We need the core panel of the larger work surface of a corner sit-stand desk, 2,000 a year, for dry offices. Finished size is 750 deep × 1,850 long over 2 mm edge strips on all sides. The finished panel may weigh 25 kg at most.

Positions (x from the finished back edge, y from the finished left end, as one sits at the desk):
- Cable rings, sleeve 59.8: x 130, y 190 and 1,660; they follow your thickness.
- 4.8 mm tapping screws from below, up to 16.5 deep:
  - brackets: x 125, 387.5, 650 at y 75 and 1,775
  - rails: (239.7, 369), (360.3, 439), (239.7, 1,411), (360.3, 1,481)
  - side frame, either hand: (651.3, 1,585.3), (721.3, 1,464.7), (651.3, 385.3), (721.3, 264.7)
  - control box: x 110, y 726 and 1,124
  - seam plates: x 710, y 90, 560, 1,290, 1,760, each ±18
  - keypad, either hand: x 725, y 146, 190, 1,660, 1,704

No screw may show on top.

The weight limit settles the thickness. The core is 746 × 1,846, so that the edge strips bring it to size. In MDF at 750 kg/m³ it weighs 22.6 kg at 22 mm and 25.7 kg at 25 mm, so it is 22.

The board is bought melamine-faced and cut on a CNC router. Everything is machined from the underside in one set-up: two through bores of 60 for the cable rings, and 28 blind pilots. Both hands are drilled in every panel, so one stock item serves either corner.

The pilots are 3.5 mm, about 0.7 of the screw, so that the thread bites without splitting the board. They are 18 deep: 1.5 more than the longest screw needs, with 4 mm of board left under the visible face.

CAD program (FreeCAD, mm):

```python
"""Main top, visible face up. The solid's origin is the middle of its underside: x runs to the front, y to the right end as one sits at the desk.
The places listed below are measured from the finished back edge and left end; holes_in moves them to the middle."""

import FreeCAD as App
import Part
from FreeCAD import Vector

TOP_T = 22
BAND_T = 2
MAIN_L, MAIN_D, RETURN_L, RETURN_D = 1850, 750, 1020, 650
PILOT_D, PILOT_DEPTH = 3.5, 18
GROMMET_BORE = 60
GROMMET_BACK, GROMMET_MAIN_END = 130, 190
LEG_X, LEG_END = 300, 130
RETURN_X, RETURN_Y = MAIN_D + RETURN_L - 115, MAIN_L - RETURN_D / 2
PLATE = 6
HOUSING_W = 100
HOUSING_BACK = -35
RAIL = (20, 40)
HOUSING_PLAY = 0.3  # gap between a motor housing and the rail on each side of it
RAIL_X, RAIL_Y = HOUSING_BACK - 1, (HOUSING_W + RAIL[0]) / 2 + HOUSING_PLAY
RAIL_SCREWS = (275, 345)
BRACKET_HOLE = 19
LEFT_ARMS, RIGHT_ARMS, RETURN_ARMS, BRACKET_END = (-380, 205), (-205, 380), (-195, 195), 30
CORNER_X = LEG_X + RAIL_Y + RAIL[0] / 2
JOINER_HOLES = (80, 36)
JOINER_Y = (1290, 1760)
KEYPAD_Y = 168
KEYPAD_OUT = 5
MOUNT_HOLES = 44
MOUNT_HOLE_BACK = 30
BOX = (370, 92)
BOX_X, BOX_Y = 110, MAIN_L / 2
BOX_MOUNTS = BOX[0] + 28


def grid(dx, dy, x=0, y=0):
    return [(x + i * dx / 2, y + j * dy / 2) for i in (-1, 1) for j in (-1, 1)]


def grown(size, by):
    return size[0] + by, size[1] + by


def bracket_holes(arms):
    return arms[0] + BRACKET_END, sum(arms) / 2, arms[1] - BRACKET_END


def frame_at(x, y, angle=0):
    return App.Placement(Vector(x, y, 0), App.Rotation(Vector(0, 0, 1), angle))


LEGS = [frame_at(LEG_X, LEG_END, 90), frame_at(LEG_X, MAIN_L - LEG_END, -90), frame_at(RETURN_X, RETURN_Y, 180)]
CORNER = frame_at(CORNER_X + PLATE - RAIL_X, RETURN_Y)
ARMS = [LEFT_ARMS, RIGHT_ARMS, RETURN_ARMS]
RAILS = [end * frame_at(RAIL_X, side * RAIL_Y) for end in LEGS + [CORNER] for side in (1, -1)]
MAIN_AT, RETURN_AT = (MAIN_D / 2, MAIN_L / 2), (MAIN_D + RETURN_L / 2, MAIN_L - RETURN_D / 2)
MAIN_GROMMETS = [(GROMMET_BACK, y) for y in (GROMMET_MAIN_END, MAIN_L - GROMMET_MAIN_END)]


def spot(frame, x=0, y=0):
    point = frame.multVec(Vector(x, y, 0))
    return point.x, point.y


ARM_FIXINGS = [spot(leg, RAIL_X - BRACKET_HOLE, y) for leg, arms in zip(LEGS, ARMS) for y in bracket_holes(arms)]
RAIL_FIXINGS = [spot(rail, RAIL_SCREWS[k % 2]) for k, rail in enumerate(RAILS)]
BOX_FIXINGS = [(BOX_X, BOX_Y + s * BOX_MOUNTS / 2) for s in (-1, 1)]
EDGE_FIXINGS = ([p for y in JOINER_Y for p in grid(*JOINER_HOLES, MAIN_D, y)]
                + [(MAIN_D + KEYPAD_OUT - MOUNT_HOLE_BACK, KEYPAD_Y + s * MOUNT_HOLES / 2) for s in (-1, 1)])
FIXINGS = ARM_FIXINGS + RAIL_FIXINGS + BOX_FIXINGS + EDGE_FIXINGS
OTHER_HAND = [(x, y + MAIN_L - 2 * RETURN_Y) for x, y in ARM_FIXINGS[6:] + RAIL_FIXINGS[4:]] + [(x, MAIN_L - y) for x, y in EDGE_FIXINGS]
PILOTS = FIXINGS + [(x, y) if x < MAIN_D else (2 * RETURN_AT[0] - x, MAIN_L - y) for x, y in OTHER_HAND]


def holes_in(size, centre, places):
    """Those of the places that lie in a top, measured from its centre."""
    local = [(x - centre[0], y - centre[1]) for x, y in places]
    return [(x, y) for x, y in local if abs(x) < size[0] / 2 and abs(y) < size[1] / 2]


size = (MAIN_D, MAIN_L)
centre = MAIN_AT

depth, length = grown(size, -2 * BAND_T)
top = Part.makeBox(depth, length, TOP_T, Vector(-depth / 2, -length / 2, 0))
grommets = [Part.makeCylinder(GROMMET_BORE / 2, TOP_T, Vector(x, y, 0)) for x, y in holes_in(size, centre, MAIN_GROMMETS)]
pilots = [Part.makeCylinder(PILOT_D / 2, PILOT_DEPTH, Vector(x, y, 0)) for x, y in holes_in(size, centre, PILOTS)]

result = top.cut(grommets + pilots)
Part.show(result)
```
